Design one leaf of a pair of cabinet doors, the same piece for left and right. The opening is 700 wide and 500 high in a panel 1.2 thick, and the closed doors are flush with it.

- Pivots: 5 mm pins above and below, 12 from the opening's side edge and 10 behind the outer face. A 1 mm washer lies at each end of the leaf.
- Latch: a touch latch, which lets the leaf go when it is pressed in, so there is no handle. Its magnet of 9 mm touches the back of the face, 12 from the opening's middle and 9 below its top edge. The latch's body begins 25 behind the outer face.
- An M4 stud above for a stay cord and one below for an earth lead: 150 from the pivot toward the middle, 10 behind the outer face.

It must open past 90° without touching the panel's edge. Workshop air, daily use by hand, no lock. 200 a year.

The magnet settles the material: the face itself must be steel. DC01 of 1.21 mm, folded back 20 on all four sides, makes a stiff tray of about 2 kg. The folds end 5 short of the latch's body, and the top and bottom ones carry pivot holes and studs, so no hinge is needed.

The leaf is 347 wide, which leaves gaps of 2 at the side and between the leaves. Its height of 497.8 leaves 0.2 of play over the two washers.

The pivot lies 10 from edge and face, so the outer corner swings on a radius of 14.1. When it has passed the panel's 1.2 thickness it is 11.1 to the side, and the panel's edge is at 12: it clears.

Holes are 5.25 for the pins and 4 for pressed studs, the same at top and bottom, so a leaf turned upside down fits the other side. Laser and press brake need no tooling of its own.

CAD program (CadQuery, mm):

```python
"""Door. Origin on its face, in line with the pivot; Z points into the cabinet."""

import cadquery as cq


def channel(width, length, high, t):
    """A sheet folded up from z = 0 along both long sides, running along X; the inside radius is t."""
    outside = (
        cq.Workplane("XY")
        .box(length, width, high, centered=(True, True, False))
        .edges("|X and <Z")
        .fillet(2 * t)
    )
    inside = (
        cq.Workplane("XY", origin=(0, 0, t))
        .box(length, width - 2 * t, high, centered=(True, True, False))
        .edges("|X and <Z")
        .fillet(t)
    )
    return outside.cut(inside)


def tray(w, h, high, t):
    """A sheet folded up from z = 0 on four sides. Ears close the corners."""
    bend, gap = 2 * t, 0.3
    sides = channel(w, h - 2 * bend, high, t).rotate((0, 0, 0), (0, 0, 1), 90)
    ends = channel(h, w - 2 * bend, high, t)
    ears = cq.Workplane("XY", origin=(0, 0, bend + t))
    side_ears = ears.rarray(w - t, 1, 2, 1).rect(t, h - 2 * (t + gap)).extrude(high - bend - t)
    end_ears = ears.rarray(1, h - t, 1, 2).rect(w - 2 * t, t).extrude(high - bend - t)
    return sides.union(ends).union(side_ears).union(end_ears)


SKIN = 1.21
OPENING_W, OPENING_Z = 700, (152, 652)
DOOR_GAP, DOOR_DEEP, PIVOT_IN, PIVOT_D, DOOR_LIFT = 2, 20, 10, 5, 1
DOOR_W, DOOR_H = (OPENING_W - 3 * DOOR_GAP) / 2, OPENING_Z[1] - OPENING_Z[0] - 2 * DOOR_LIFT - 0.2
STUD_OUT = 150

door = tray(DOOR_W, DOOR_H, DOOR_DEEP, SKIN).translate((DOOR_W / 2 - PIVOT_IN, 0, 0))

# Pivot and stud holes, through both end walls
for x, d in ((0, PIVOT_D + 0.25), (STUD_OUT, 4)):
    door = door.cut(
        cq.Workplane("XZ", origin=(x, 0, PIVOT_IN)).circle(d / 2).extrude(DOOR_H, both=True)
    )

result = door
```
